This plate closes the front of a desktop mill's base and ties its two hollow side beams together. Measure x from the machine's middle and z from the floor; both sides are alike.

Each beam end covers x 217 to 291.5 and z 4 to 100, curving down to 87 outside; stay within it. The beams offer M6 threads at (237.5, 10) and (237.5, 86), M5 at (272, 10) and (272, 77), and 4 mm dowels standing out 4 mm at (223, 94) and (265, 10). Locate the left beam; let the right one shift sideways.

A ball screw ends at (237, 44). The plate keeps its 19 mm bearing in a block with M3 threads 16 mm above and below, adjustable by 0.4 mm; the 6 mm tail must be reachable. Foot nuts, 8 mm wide, slide into the beams at x 225, up to z 10.

A runaway gantry's feet strike at x 252 to 262 with 800 N. We build 500 yearly.

A flat outline with many holes suits laser cutting, here from 6 mm 6061. Only the seats that need depth or fit are milled, and the plate is powder coated. These seats and the M3 holes are plugged for the coating: at 0.06 to 0.1 mm a side it would narrow the 4.03 mm dowel seats to 3.91 mm or less, and the dowels would not go in.

The dowel seats are blind, 4.5 mm deep, so the front stays closed. On the left, one round seat locates the beam and one slot only sets its angle. On the right, both seats are horizontal slots, so that beam can find its distance before the screws are tightened.

The M3 holes are 3.8 mm with 6.3 mm counterbores. This gives the block 0.4 mm each way and sinks the heads, with 3 mm of plate under them. An 11 mm hole frees the screw's tail and still backs the bearing's outer ring.

Notches 10 mm wide and 8 mm high in the lower edge let the foot nuts slide in with the plate on. A runaway gantry strikes close to the beam screws, so the plate hardly bends.

The model, in build123d:

```python
"""Front plate, drawn flat: x runs from the machine's middle, y is the height above the floor. z = 0 is the face on the beams, and +Z looks out to the front."""

from math import atan2, degrees, sqrt
from build123d import *

CLEAR = {2: 2.4, 3: 3.4, 4: 4.5, 5: 5.5, 6: 6.6}
DOWEL_OUT = 4
DOWEL_SLIP = 4.03
DOWEL_SLOT = 5
DOWEL_SEAT_H = DOWEL_OUT + 0.5
FLOAT = 0.4  # each way
END_BOLT, END_HOLE_D, END_GRIP, END_SEAT_D = 16, 11, 3, 6.3
FRAME_W = 583
PLATE_T = 6
FOOT_H = 4
TABLE_Z = 100
CROWN_X = 238
CROWN_R = 115
CORNER_R = 6
Y_SCREW_X, Y_SCREW_Z = 237, 44
FRAME_PORTS = [(237.5, 86, 6), (237.5, 10, 6), (272, 77, 5), (272, 10, 5)]
FOOT_X = 225
NOTCH_W = 10
NOTCH_H = 8
FRAME_DOWELS = [(223, 94), (265, 10)]


def at(origin, z=(0, 0, 1), x=None):
    return Plane(origin, x_dir=x, z_dir=z).location


def both(points):
    return [(side * p[0], *p[1:]) for side in (-1, 1) for p in points]


def bar(x0, x1, y0, y1, mode=Mode.ADD):
    with Locations(((x0 + x1) / 2, (y0 + y1) / 2)):
        Rectangle(abs(x1 - x0), abs(y1 - y0), mode=mode)


def disc(x, y, d, mode=Mode.ADD):
    with Locations((x, y)):
        Circle(d / 2, mode=mode)


def nearest(sketch, *points):
    return [sketch.vertices().sort_by_distance((*p, 0))[0] for p in points]


def drilled(places, d, depth):
    """Holes along -Z of each place."""
    with Locations(*places):
        Cylinder(d / 2, depth, align=(Align.CENTER, Align.CENTER, Align.MAX), mode=Mode.SUBTRACT)


def on(z, points, way=1):
    """Places on the face at height z that looks along way * Z."""
    return [at((x, y, z), (0, 0, way)) for x, y in points]


def counterbored(places, d, seat_d, thick, grip):
    """Screw holes through a plate, with so much of it left under each head."""
    drilled(places, d, thick)
    drilled(places, seat_d, thick - grip)


def end_seats(places, thick):
    counterbored(places, 3 + 2 * FLOAT, END_SEAT_D, thick, END_GRIP)


def dowel_seats(rounds=(), slots=(), angle=0):
    """The outlines of blind seats for dowels: a round one locates, a slot at that angle only clocks."""
    with BuildSketch(mode=Mode.PRIVATE) as seats:
        for point in rounds:
            disc(*point, DOWEL_SLIP)
        with Locations(*slots):
            SlotOverall(DOWEL_SLOT, DOWEL_SLIP, rotation=angle)
    return seats.sketch


def dowel_pair(first, second):
    return dowel_seats([first], [second], degrees(atan2(second[1] - first[1], second[0] - first[0])))


def frame_outline(x0):
    """The right-hand outline that the side beam and both end plates share, from x0 outward."""
    edge = FRAME_W / 2
    shoulder = TABLE_Z - CROWN_R + sqrt(CROWN_R**2 - (edge - CROWN_X) ** 2)
    with BuildSketch(mode=Mode.PRIVATE) as outline:
        with BuildLine():
            Polyline((CROWN_X, TABLE_Z), (x0, TABLE_Z), (x0, FOOT_H), (edge, FOOT_H), (edge, shoulder))
            RadiusArc((CROWN_X, TABLE_Z), (edge, shoulder), CROWN_R)
        make_face()
        fillet(nearest(outline, (edge, FOOT_H), (edge, shoulder)), CORNER_R)
    return outline.sketch


def end_plate_outline():
    with BuildSketch(mode=Mode.PRIVATE) as outline:
        add(frame_outline(0))
        bar(FOOT_X - NOTCH_W / 2, FOOT_X + NOTCH_W / 2, 0, FOOT_H + NOTCH_H, Mode.SUBTRACT)
        fillet(nearest(outline, *[(FOOT_X + way * NOTCH_W / 2, FOOT_H + NOTCH_H) for way in (-1, 1)]), 1)
        mirror(about=Plane.YZ)
    return outline.sketch


def frame_holes(size):
    return on(PLATE_T, both([p[:2] for p in FRAME_PORTS if p[2] == size]))


Y_SCREWS = both([(Y_SCREW_X, Y_SCREW_Z)])
Y_END_BOLTS = [(x, z + way * END_BOLT) for x, z in Y_SCREWS for way in (-1, 1)]


def frame_dowel_seats(left):
    """The left beam is located. The right one slides in slots, and is tightened with the gantry run up to that plate."""
    with BuildSketch(mode=Mode.PRIVATE) as seats:
        add(dowel_pair(*[(left * x, z) for x, z in FRAME_DOWELS]))
        add(dowel_seats(slots=[(-left * x, z) for x, z in FRAME_DOWELS]))
    return seats.sketch


with BuildPart() as plate:
    extrude(end_plate_outline(), PLATE_T, dir=(0, 0, 1))
    for size in (5, 6):
        drilled(frame_holes(size), CLEAR[size], PLATE_T)
    drilled(on(PLATE_T, Y_SCREWS), END_HOLE_D, PLATE_T)
    end_seats(on(PLATE_T, Y_END_BOLTS), PLATE_T)
    extrude(frame_dowel_seats(-1), DOWEL_SEAT_H, dir=(0, 0, 1), mode=Mode.SUBTRACT)

result = plate.part
```
